A hand-operated tool changer holds a robot's gripper between a moving jaw and this fixed part. Depths are below the robot's flange face; angles start at its pin hole.

- Carrier plate: underside at 5, with a round hub Ø63.56 down to 9. M3 × 10 countersunk screws come through its 5 mm thickness on radius 37, at 5, 157, 255 and 310°.
- Tool plate: lies against the hub. Rim Ø63 × 2, then a 30° cone in to a neck of Ø59; its lower face is at 18.5. It enters 2.5 mm off centre, toward 110°, and is then pushed home.
- Jaw: fills 21 to 131°. Its free end reaches on to 146° and needs support from below, at depth 10.5.
- Carrier plate's mounting screws: their M6 heads, Ø10.5 on radius 25 at 45, 135, 225 and 315°, must pass from below.

The jaw pushes with 310 N. Stay within radius 45 and above the tool plate's lower face. 2,500 a year.

The jaw pushes away from 110°, so the holding lip belongs opposite, from 247 to 333°. At its middle it reaches in to radius 29.7, which puts 1.8 mm under the rim and leaves 0.2 mm to the neck. Its top follows the 30° cone, so the 310 N push draws the tool plate up with as much as 310 / tan 30° = 540 N, less friction.

Elsewhere the bore is Ø63.6, which also seats the part against the hub. A second bore of the same size, 2.2 mm toward 110°, makes room for the plate to enter. Its rim then passes the lip with at least 0.5 mm to spare. But this leaves wall round only half of the hub, from 198 to 21°, so the hub can't stop the part from sliding toward 290°, the way the jaw pushes. Press the part toward 110° against the hub while its four screws are tightened. The lip pulls on these screws with up to 540 N, and the jaw's end, pressing on its ledge, with up to as much again. At 1.5 kN each and a friction of 0.15 they hold (4 × 1,500 - 2 × 540) × 0.15 = 740 N against the 310 N.

The body is an open ring of Ø82, from depth 5 to 17, so the tool plate stands 1.5 mm proud for its gripper. From 131 to 148° only a ledge remains, under the jaw's end. A scallop in the lip at 315° lets an M6 head past, and four M3 threads are 7 mm deep.

At 2,500 a year this open shape is milled from 6061 and black anodised.

CAD program (build123d, mm):

```python
"""Changer collar."""

import math
from build123d import *

HEAD = {2.5: (5, 2.7), 3: (6, 3.2), 4: (7.6, 4.3), 6: (11, 4.5)}  # counterbores
TOOL_CIRCLE = 25
TOOL_SCREWS = (45, 135, 225, 315)
CHANGER_R, CHANGER_PLATE, CHANGER_HUB, CHANGER_HEIGHT = 41, 5, 9, 17
PLATE_R = 31.5
PLATE_RIM = 2
WEDGE = 30
SOCKET_R, LIP_R, PLATE_WAY, PLATE_SHIFT = 31.8, 29.7, 110, 2.5  # the tool plate goes in off centre, and the jaw pushes its rim over the fixed lip
COLLAR_SPAN, COLLAR_LIP_SPAN, COLLAR_SCREWS, COLLAR_SCREW_R = (148, 381), (247, 333), (157, 255, 310, 365), 37
COLLAR_THREAD = 7
LIP_RUNOUT = 5
LEDGE_START = 131
LEDGE_DEPTH = 10.5


def tan(angle):
    return math.tan(math.radians(angle))


def polar(r, angle, *z):
    return (r * math.cos(math.radians(angle)), r * math.sin(math.radians(angle)), *z)


def around(r, angles, *z):
    return [polar(r, a, *z) for a in angles]


def chamfered(corners):
    """Points (r, z) of an outline whose corners may carry a chamfer as a third number."""
    points = []
    for before, corner, after in zip(corners[-1:] + corners[:-1], corners, corners[1:] + corners[:1]):
        if len(corner) == 2:
            points.append(corner)
            continue
        for other in (before, after):
            share = corner[2] / math.dist(corner[:2], other[:2])
            points.append(tuple(c + (o - c) * share for c, o in zip(corner[:2], other[:2])))
    return points


def half_section(corners):
    with BuildSketch(Plane.XZ) as section:
        Polygon(*chamfered(corners), align=None)
    return section.sketch


def sector(inner, outer, start, end):
    with BuildSketch() as part_ring:
        with BuildLine():
            arcs = [CenterArc((0, 0), r, start, end - start) for r in (inner, outer)]
            Line(arcs[0] @ 0, arcs[1] @ 0)
            Line(arcs[0] @ 1, arcs[1] @ 1)
        make_face()
    return part_ring.sketch


def on_cone(r):
    """A point of the cone on which this part's lip and a like one on the jaw draw the tool plate up against the hub."""
    return r, -CHANGER_HUB - PLATE_RIM - (PLATE_R - r) * tan(WEDGE)


def lip_ring_profile(inner, low, high):
    return [(LIP_R, low), (CHANGER_R, low), (CHANGER_R, high), (inner, high), on_cone(inner), on_cone(LIP_R)]


def collar_relief():
    """Centre of the second bore, in which the tool plate goes past the lip."""
    return polar(PLATE_SHIFT + PLATE_R - SOCKET_R, PLATE_WAY)


lip_start, lip_end = COLLAR_LIP_SPAN
with BuildPart() as collar:
    revolve(half_section(lip_ring_profile(SOCKET_R, -CHANGER_HEIGHT, -CHANGER_PLATE)), Axis.Z)
    with BuildSketch():
        add(sector(LIP_R - 1, CHANGER_R + 1, COLLAR_SPAN[1] - 360, LEDGE_START))
        add(sector(LIP_R - 1, SOCKET_R, lip_end - 360, lip_start))
        with Locations(*around(SOCKET_R - LIP_RUNOUT, COLLAR_LIP_SPAN)):
            Circle(LIP_RUNOUT)
        with Locations(collar_relief()):
            Circle(SOCKET_R)
        with Locations(*around(TOOL_CIRCLE, TOOL_SCREWS)):  # lets the screw heads past
            Circle(HEAD[6][0] / 2)
    extrude(amount=-CHANGER_HEIGHT, dir=(0, 0, 1), mode=Mode.SUBTRACT)
    extrude(sector(LIP_R, CHANGER_R + 1, LEDGE_START - 1, COLLAR_SPAN[0]), LEDGE_DEPTH, (0, 0, -1), mode=Mode.SUBTRACT)  # ledge for the jaw
    with Locations(*around(COLLAR_SCREW_R, COLLAR_SCREWS, -CHANGER_PLATE)):
        Hole(1.5, COLLAR_THREAD)

result = collar.part
```
